The upper shell of a remote guides ten rubber keys and holds the inside together. Heights are from the remote's underside, and x and y from its middle. It meets the back shell, 38 x 152 mm, at 8, where a lip 1.7 mm in from the edge stands up by 1.2, and it is held by 2.2 mm screws from posts that end at 5, at (±12, 68.5) and (0, -71.2). The keymat, 0.8 mm thick, lies on a board whose face is at 11, with shared holes of about 2.1 mm at (0, -9.5) and (13, 57). The keys reach 16.2 and travel 1 mm: one of 18 x 8.6 mm at (0, 57), four of 12 x 8.6 at (±9, 41.7) and (±9, -9.5), and a 31.4 mm square pad at (0, 18) that holds the other five. Two AAA cells lie at x = ±5.5, with axes at 7.2, in a bay from y = -66.6 to -18 that also takes their contacts. A lamp looks out at the upper end. It is dropped now and then; 60,000 a year.

A pressed key should still stand out of the face. The keys go down to 15.2, so the shell's face is at 15, and with a wall of 1.6 mm its inside is at 13.4. It is moulded in ABS, for falls and for a good surface.

Six openings leave 0.25 mm round the keys, enough to move freely. They don't stop a key from tilting: one of 12 mm, over the wall's 1.6, measures 12.1 corner to corner, and its opening 12.5. The pad has to tilt anyway, to press one of its outer keys at a time, and the rubber sets each key upright again. Between and beyond the rows, five ribs come down to 11.8, the top of the keymat. They hold the mat on the board, so that a key springs back without lifting it.

Two pins, 2 mm thick, pass through mat and board and line up keys, contacts and openings in one go. Three bosses reach down to 5 for the screws. Over the cells, two ribs with round cut-outs keep them from jumping off their contacts in a fall.

Everything hangs from the roof along one direction, so the mould needs a core but no slides; the lamp's half hole is open at the seam.

CAD program (FreeCAD, mm):

```python
"""Remote front."""

import math
import FreeCAD as App
import Part
from FreeCAD import Vector

DRAFT = 1
SMALL_PILOT = 1.75
SMALL_BOSS = 4.6
REMOTE_W = 38
REMOTE_L = 152
REMOTE_T, REMOTE_SEAM, REMOTE_WALL = 15, 8, 1.6
KEYS = [(0, 57, 18, 8.6, 2.5), *[(x, y, 12, 8.6, 2.5) for y in (41.7, -9.5) for x in (-9, 9)]]  # x, y, width, height, corner
PAD_KEY = (0, 18, 31.4, 31.4, 9)
MAT_ROOM = 2.4
MAT_T = 0.8
REMOTE_BOARD_T = 1.2
REMOTE_BOARD_W = 34
MAT_RIBS = (-15.4, -1.4, 35.5, 49.4, 62.9)
REMOTE_SCREWS, REMOTE_PINS, REMOTE_BOSS_Z = [(-12, 68.5), (12, 68.5), (0, -71.2)], [(0, -9.5), (13, 57)], 5
CELL_D = 10.3
CELL_L = 44.3
CELL_X = 5.5
CELL_Z = 7.2
CELL_BAY = (-66.6, -18)
CELL_BAY_HALF = 13


def tan(angle):
    return math.tan(math.radians(angle))


def outline(xs, ys, z, corner=0):
    """A rectangle between two x and two y at the level z, with rounded corners if asked."""
    (x0, x1), (y0, y1), r = xs, ys, corner
    if not r:
        return Part.makePolygon([Vector(x0, y0, z), Vector(x1, y0, z), Vector(x1, y1, z), Vector(x0, y1, z), Vector(x0, y0, z)])
    up = Vector(0, 0, 1)
    return Part.Wire([
        Part.makeLine(Vector(x0 + r, y0, z), Vector(x1 - r, y0, z)),
        Part.makeCircle(r, Vector(x1 - r, y0 + r, z), up, 270, 360),
        Part.makeLine(Vector(x1, y0 + r, z), Vector(x1, y1 - r, z)),
        Part.makeCircle(r, Vector(x1 - r, y1 - r, z), up, 0, 90),
        Part.makeLine(Vector(x1 - r, y1, z), Vector(x0 + r, y1, z)),
        Part.makeCircle(r, Vector(x0 + r, y1 - r, z), up, 90, 180),
        Part.makeLine(Vector(x0, y1 - r, z), Vector(x0, y0 + r, z)),
        Part.makeCircle(r, Vector(x0 + r, y0 + r, z), up, 180, 270),
    ])


def post(x, y, d, start, end, draft=DRAFT):
    """A boss or a cored hole along Z: d across at the level start, narrowing toward the level end."""
    height = abs(end - start)
    base, way = Vector(x, y, start), Vector(0, 0, end - start)
    if not draft:
        return Part.makeCylinder(d / 2, height, base, way)
    return Part.makeCone(d / 2, d / 2 - height * tan(draft), height, base, way)


def block(xs, ys, start, end, corner=0, draft=DRAFT):
    """A drafted rib, pad or pocket between two x and two y."""
    inset = abs(end - start) * tan(draft)
    wide = outline(xs, ys, start, corner)
    narrow = outline((xs[0] + inset, xs[1] - inset), (ys[0] + inset, ys[1] - inset), end, corner - inset if corner else 0)
    return Part.makeLoft([wide, narrow], True, True)


def rib(a, b, width, start, end, draft=DRAFT / 2):
    """A drafted rib from the point a to the point b."""
    solid = block((0, math.dist(a, b)), (-width / 2, width / 2), start, end, draft=draft)
    solid.rotate(Vector(0, 0, 0), Vector(0, 0, 1), math.degrees(math.atan2(b[1] - a[1], b[0] - a[0])))
    solid.translate(Vector(a[0], a[1], 0))
    return solid


def pilot(x, y, mouth, floor, d):
    """The cored hole of a thread-forming screw."""
    return post(x, y, d + 0.05, mouth, floor, DRAFT / 2)


REMOTE_ROOF = REMOTE_T - REMOTE_WALL
MAT_Z = REMOTE_ROOF - MAT_ROOM
REMOTE_BOARD_Z = MAT_Z - REMOTE_BOARD_T
CELL_Y = sum(CELL_BAY) / 2


def remote_body(inside, start, end):
    x, y = REMOTE_W / 2 - inside, REMOTE_L / 2 - inside
    return block((-x, x), (-y, y), start, end, max(2 - inside, 0.5))


def key_hole(key, grow=0):
    x, y, w, h, corner = key
    w, h = w / 2 + grow, h / 2 + grow
    face = Part.Face(outline((x - w, x + w), (y - h, y + h), REMOTE_ROOF, corner + grow))
    return face.extrude(Vector(0, 0, REMOTE_WALL))


def lamp_hole():
    return Part.makeCylinder(1.9, 6, Vector(0, REMOTE_L / 2 - 4, REMOTE_SEAM), Vector(0, 1, 0))


shell = remote_body(0, REMOTE_SEAM, REMOTE_T)
shell = shell.makeFillet(0.8, [e for e in shell.Edges if e.CenterOfMass.z > REMOTE_T - 0.01])
shell = shell.cut(remote_body(REMOTE_WALL, REMOTE_SEAM, REMOTE_ROOF))

bosses = [post(x, y, SMALL_BOSS, REMOTE_ROOF, REMOTE_BOSS_Z, DRAFT / 2) for x, y in REMOTE_SCREWS]
bosses.append(rib(REMOTE_SCREWS[2], (0, 1 - REMOTE_L / 2), 2.8, REMOTE_ROOF, REMOTE_SEAM + 1.6))
shell = shell.multiFuse(bosses)
shell = shell.cut([pilot(x, y, REMOTE_BOSS_Z, REMOTE_ROOF, SMALL_PILOT) for x, y in REMOTE_SCREWS])

inner = [post(x, y, 2, REMOTE_ROOF, REMOTE_BOARD_Z - 0.4, 0) for x, y in REMOTE_PINS]
cells = [Part.makeCylinder(CELL_D / 2 + 0.1, CELL_L, Vector(x, CELL_BAY[0], CELL_Z), Vector(0, 1, 0)) for x in (-CELL_X, CELL_X)]
inner += [rib((-CELL_BAY_HALF, CELL_Y + y), (CELL_BAY_HALF, CELL_Y + y), 1.1, REMOTE_ROOF, CELL_Z + 2).cut(cells) for y in (-13, 13)]
inner += [rib((1.5 - REMOTE_BOARD_W / 2, y), (REMOTE_BOARD_W / 2 - 1.5, y), 1, REMOTE_ROOF, MAT_Z + MAT_T) for y in MAT_RIBS]  # keep the mat on the board
shell = shell.multiFuse(inner)

shell = shell.cut([key_hole(key, 0.25) for key in (*KEYS, PAD_KEY)])
shell = shell.cut(lamp_hole())

result = shell.removeSplitter()
Part.show(result)
```
